Rear panel for a robot's cast base; 120 a year. Measure y from the arm's centre plane and z from the underside of the base.

The base has a flat face from y = -243 to 125 and up to z = 192. Its opening runs from y = -220 to 102 and z = 40 to 163. The panel carries these, with their long sides upright:
- Power socket at (-168, 101): flange 165 × 90 and 5.5 thick, body 118 × 80 passing through, M6 × 10 screws at 148 × 70.
- Signal socket at (-92, 101): flange 93 × 44, body 58 × 33, M4 screws at 83 × 32.
- Battery box at (45, 100): 120 × 84, two M4 screws 104 apart, a 17 mm lead sleeve in its middle.
- Two air hoses at (-42, 100), in a grommet for an 18 hole.

Plugs are pulled by hand, in oil mist. The panel must come off as a unit, with its sockets on.

A flat plate with many openings suits the laser. It is S235, 366 × 170 × 5, which covers the opening by at least 22 mm all round.

The power socket's screws fall at z = 27 and 175, where the casting lies right behind the panel. Nuts are impossible there, so the panel itself is tapped. At 5 mm thick it takes the 4.5 mm of an M6 × 10 that is left beyond the flange, and the screw doesn't touch the casting. The smaller M4 threads are tapped in the same way, so every device stays on when the panel is removed.

The windows are 120 × 82 and 60 × 35, which gives each body 1 mm a side. Two 18 mm holes pass the hoses and the battery's lead. Six M6 screws hold the panel along the top and bottom lands. Its outer edges are broken by 0.3, since hands work here.

CAD program (build123d, mm):

```python
"""Connector panel."""

import math
from typing import NamedTuple
from build123d import *

PITCH = {4: 0.7, 5: 0.8, 6: 1, 8: 1.25, 10: 1.5, 12: 1.75, 16: 2, 18: 1, 20: 2.5, 24: 3, 32: 1.5, 50: 1.5}  # M18, M32 and M50 are the fine threads of sensors, sockets and conduits
CLEARANCE = {4: 4.5, 5: 5.5, 6: 6.6, 8: 9, 10: 11, 12: 13.5, 16: 17.5, 20: 22, 24: 26}
COUNTERBORE = {5: 10, 6: 11, 8: 15, 10: 18, 12: 20, 16: 26, 20: 40}
BROKEN_EDGE = -0.3
X = Vector(1, 0, 0)
Z = Vector(0, 0, 1)
CUT = Mode.SUBTRACT


def plan(z):
    """Sketch plane at height z; its coordinates are x, y."""
    return Plane.XY.offset(z)


def cross(x):
    """Sketch plane at x; its coordinates are y, z."""
    return Plane.YZ.offset(x)


def along(origin, z_dir, x_dir=None):
    return Plane(origin, x_dir=x_dir, z_dir=z_dir).location


def outline(corners, plane=Plane.XY):
    """A closed sketch through corners (u, v); a third number rounds that corner, or chamfers it if negative."""
    points, runs = [Vector(c[0], c[1]) for c in corners], []
    for k, corner in enumerate(corners):
        p, size = points[k], corner[2] if len(corner) > 2 else 0
        a, b = (points[k - 1] - p).normalized(), (points[(k + 1) % len(points)] - p).normalized()
        half = math.radians(a.get_angle(b)) / 2
        if size > 0:
            leg = size / math.tan(half)
            runs.append([p + a * leg, p + (a + b).normalized() * (size / math.sin(half) - size), p + b * leg])
        else:
            runs.append([p - a * size, p - b * size] if size else [p])
    edges = []
    for run, following in zip(runs, runs[1:] + runs[:1]):
        if len(run) > 1:
            edges.append(Edge.make_three_point_arc(*run) if len(run) == 3 else Edge.make_line(*run))
        if (following[0] - run[-1]).length > 1e-6:
            edges.append(Edge.make_line(run[-1], following[0]))
    face = Face(Wire(edges))
    return plane * (face if face.normal_at().Z > 0 else -face)


def oblong(u0, u1, v0, v1, corner=0):
    return [(u0, v0, corner), (u1, v0, corner), (u1, v1, corner), (u0, v1, corner)]


def grid(us, vs):
    return [(u, v) for u in us for v in vs]


def both(size, middle=0):
    return (middle - size, middle + size)


def softened(corners, plane, length, size):
    """A prism with rounded edges at both ends, or chamfered ones if the size is negative."""
    with BuildPart(mode=Mode.PRIVATE) as prism:
        extrude(outline(corners, plane), length)
        (fillet if size > 0 else chamfer)(prism.edges().filter_by(plane), abs(size))
    return prism.part


class Holes(NamedTuple):
    """Like holes: their mouths, the way into the metal, and a thread, a counterbore or a reamed size."""

    mouths: list
    way: Vector
    d: float
    depth: float
    blind: bool = False
    thread: bool = False
    reamed: bool = False
    bore: float = 0
    sunk: float = 0
    edge: float = 0

    def seats(self, frame=Pos(), lift=0):
        """Where the screws' heads bear."""
        return [frame * along(p + self.way * (self.sunk - lift), -self.way) for p in self.mouths]

    def drilled(self):
        """Diameter and depth of the drill's hole."""
        return (self.d - PITCH[self.d], self.depth + 2.5 * PITCH[self.d] * self.blind) if self.thread else (self.d, self.depth)

    def threads(self):
        return [{"male": False, "d": self.d, "pitch": PITCH[self.d], "from": list(p), "to": list(p + self.way * self.depth)} for p in self.mouths]


def plain(way, level, spots, d, depth, **more):
    """Holes that enter the plane at level; spots are its sketch coordinates."""
    mouths = [Vector(level, u, v) if way.X else Vector(u, level, v) if way.Y else Vector(u, v, level) for u, v in spots]
    return Holes(mouths, way, d, depth, **more)


def clear(way, level, spots, size, depth, sunk=0):
    return plain(way, level, spots, CLEARANCE[size], depth, bore=COUNTERBORE[size] if sunk else 0, sunk=sunk)


def carried(holes, frame):
    """The same holes, seen from the frame that carries theirs."""
    return holes._replace(mouths=[point(frame, p) for p in holes.mouths], way=heading(frame, holes.way))


def under(holes, depth, frame=Pos(), blind=True):
    """The tapped holes that lie behind clearance holes."""
    size = next(m for m, d in CLEARANCE.items() if d == holes.d)
    return carried(Holes([p + holes.way * holes.depth for p in holes.mouths], holes.way, size, depth, blind, True), frame)


def point(frame, p=(0, 0, 0)):
    return Vector(*(round(v, 9) for v in (frame * Pos(*p)).position))


def heading(frame, way):
    return Vector(*(round(v, 9) for v in (frame * Pos(*way)).position - frame.position))


def drill(*patterns):
    """Cuts hole patterns from the piece that is being built."""
    tools = []
    for holes in patterns:
        r, (core, deep) = holes.d / 2, holes.drilled()
        mouth = [(holes.bore / 2, 0), (holes.bore / 2, -holes.sunk), (r, -holes.sunk)] if holes.sunk else [(r, 0)]
        if holes.edge:
            mouth[:1] = [(mouth[0][0] + holes.edge, 0), (mouth[0][0], -holes.edge)]
        run_out = [(core / 2, -holes.depth), (core / 2, -deep)] if deep > holes.depth else []
        tip = deep + 0.3 * core * holes.blind
        tool = Solid.revolve(outline([(0, 0), *mouth, (r, -holes.depth), *run_out, (0, -tip)], Plane.XZ), 360, Axis.Z)
        tools += [along(p, -holes.way) * tool for p in holes.mouths]
    if tools:
        add(tools, mode=CUT)


class Connector(NamedTuple):
    """A heavy-duty rectangular connector; sizes are length and width, heights are from the panel."""

    flange: tuple
    body: tuple
    window: tuple
    screws: tuple  # their two pitches, size
    rim: float
    top: float
    gland: float

    @property
    def holes(self):
        length, width, size = self.screws
        return clear(-Z, SOCKET_FLANGE, grid(both(length / 2), both(width / 2)), size, SOCKET_FLANGE)

    @property
    def insert(self):
        u, v = self.body[0] / 2 - 6, self.body[1] / 2 - 5
        return outline([(-u, -v, -8), (u, -v), (u, v), (-u, v)], plan(10))


POWER_CONNECTOR = Connector((165, 90), (132, 88), (120, 82), (148, 70, 6), 40, 145, 46)  # size 48 B, twelve modules
SIGNAL_CONNECTOR = Connector((93, 44), (73, 42), (60, 35), (83, 32, 4), 28, 92, 30)  # size 10 B
SOCKET_FLANGE = 5.5


def socket_window(c, place, thickness):
    extrude(outline(oblong(*both(c.window[0] / 2), *both(c.window[1] / 2), 3), Plane(place)), -thickness, mode=CUT)


PANEL_X = -400
PANEL_T = 5
CONNECTOR_BOX = (-248, 130)
CONNECTOR_BOX_TOP = 192
PANEL_OUTLINE = oblong(CONNECTOR_BOX[0] + 6, CONNECTOR_BOX[1] - 6, 16, CONNECTOR_BOX_TOP - 6, 8)
PANEL_SCREWS = clear(X, PANEL_X - PANEL_T, grid((-231, -59, 113), (27, 175)), 6, PANEL_T)
POWER_Y, SIGNAL_Y, SOCKET_Z = -168, -92, 101
POWER_AT, SIGNAL_AT = (along((PANEL_X - PANEL_T, y, SOCKET_Z), -X, Z) for y in (POWER_Y, SIGNAL_Y))
PANEL_SOCKETS = [(POWER_CONNECTOR, POWER_AT), (SIGNAL_CONNECTOR, SIGNAL_AT)]
BATTERY_AT = along((PANEL_X - PANEL_T, 45, 100), -X, Z)
BATTERY_SCREWS = clear(-Z, 5, grid(both(52), [0]), 4, 5)
AIR_AT = (-42, 100)
PANEL_TAPS = [*(under(c.holes, PANEL_T, at, False) for c, at in PANEL_SOCKETS), under(BATTERY_SCREWS, PANEL_T, BATTERY_AT, False)]
PANEL_WAYS = plain(X, PANEL_X - PANEL_T, [AIR_AT, (BATTERY_AT.position.Y, BATTERY_AT.position.Z)], 18, PANEL_T)

with BuildPart() as panel:
    add(softened(PANEL_OUTLINE, cross(PANEL_X), -PANEL_T, BROKEN_EDGE))
    for connector, place in PANEL_SOCKETS:
        socket_window(connector, place, PANEL_T)
    drill(PANEL_SCREWS, PANEL_WAYS, *PANEL_TAPS)

result = panel.part
```
